Design the outer skin for one side bay of an outdoor battery cabinet; three bays of each cabinet take it, so 1,500 are needed a year. The bay is 700 mm wide and shares its edge with the next one. Its outer face must lie 25 mm off the frame, and its top must stay under the roof's skirt, 2,144 mm above the frame's foot. M6 screws with 13.6 mm flanged heads, in 8 mm sleeves, hold it to the posts, 13 mm in from both edges of the bay and 143, 613, 1,083, 1,553 and 2,023 mm above the foot. The frame is welded, so these threads scatter by a millimetre or so. Behind the skin go insulation and a 1.5 mm liner, whose gasket is squeezed to 4 mm against the frame. Rain, sun and 0.05 bar of gas from inside act on it.

I fold a shallow pan from 1.5 mm DC01 sheet, laser-cut and powder coated. Four flanges stiffen the edges and close the sandwich: 25 mm less the gasket's 4 leaves them 21 mm deep, which gives 18 mm for insulation between skin and liner.

The face is 698 x 2,143 mm. That leaves a 2 mm seam to the next panel and 1 mm under the roof's skirt. The folds have a 3 mm inside radius, and the corners are relieved and butted, so the blank folds without tearing.

Ten 11 mm holes take the screws' 8 mm sleeves with 1.5 mm to spare all round, which absorbs the frame's scatter. The holes are symmetrical about the upright middle line, so the panel fits on either side of the cabinet.

The part in CadQuery (millimetres):

```python
"""Side panel. x runs along the bay, y up and z outward; the origin is the middle of the outer face, 1,071.5 mm above the frame's foot."""

import cadquery as cq

FRAME_D = 1400
HEIGHT = 2300
SKID_H = 110
SOLE_T = 22
FRAME_Z = SKID_H + SOLE_T
SEAL_GAP = 4
SCREW_Z = [275 + 470 * k for k in range(5)]  # heights of the panel screws above the ground; the frame's foot is at FRAME_Z
SCREW_EDGE = 13
SKIN, PANEL_T, SEAM = 25, 1.5, 2
PAN_R = 3  # inside radius of the panels' folds, whose corners have reliefs
PANEL_DEEP = SKIN - SEAL_GAP
ROOF_SKIRT = 24
PANEL_W, PANEL_Z = FRAME_D / 2 - SEAM, (FRAME_Z, HEIGHT - ROOF_SKIRT - 1)
PANEL_HOLE = 11


def fold(size, length, depth, t, r):
    """Sheet along Y with a flange folded back on either side, bent at the inside radius r."""
    middle = (True, True, False)
    outside = cq.Workplane("XY", origin=(0, 0, -depth)).box(size, length, depth, centered=middle)
    inside = cq.Workplane("XY", origin=(0, 0, -depth)).box(size - 2 * t, length, depth - t, centered=middle)
    return outside.edges("|Y and >Z").fillet(r + t).cut(inside.edges("|Y and >Z").fillet(r))


def pan(w, h, depth, t, r=PAN_R):
    """A panel with its face on z = 0 and four flanges folded back; corners relieved and butted."""
    relief = r + t + 0.5
    ends = fold(h, w - 2 * relief, depth, t, r).rotate((0, 0, 0), (0, 0, 1), 90)
    sides = fold(w, h - 2 * relief, depth, t, r)
    side_flanges = (
        cq.Workplane("XY", origin=(0, 0, -depth))
        .pushPoints([(-(w - t) / 2, 0), ((w - t) / 2, 0)])
        .rect(t, h)
        .extrude(depth - relief)
    )
    end_flanges = (
        cq.Workplane("XY", origin=(0, 0, -depth))
        .pushPoints([(0, -(h - t) / 2), (0, (h - t) / 2)])
        .rect(w - 2 * t - 0.6, t)
        .extrude(depth - relief)
    )
    return ends.union(sides).union(side_flanges).union(end_flanges)


PANEL_H = PANEL_Z[1] - PANEL_Z[0]
PANEL_HOLES = [(s * (FRAME_D / 2 - 2 * SCREW_EDGE) / 2, z - sum(PANEL_Z) / 2) for s in (-1, 1) for z in SCREW_Z]

holes = cq.Workplane("XY").pushPoints(PANEL_HOLES).circle(PANEL_HOLE / 2).extrude(-PANEL_DEEP)

result = pan(PANEL_W, PANEL_H, PANEL_DEEP, PANEL_T).cut(holes)
```
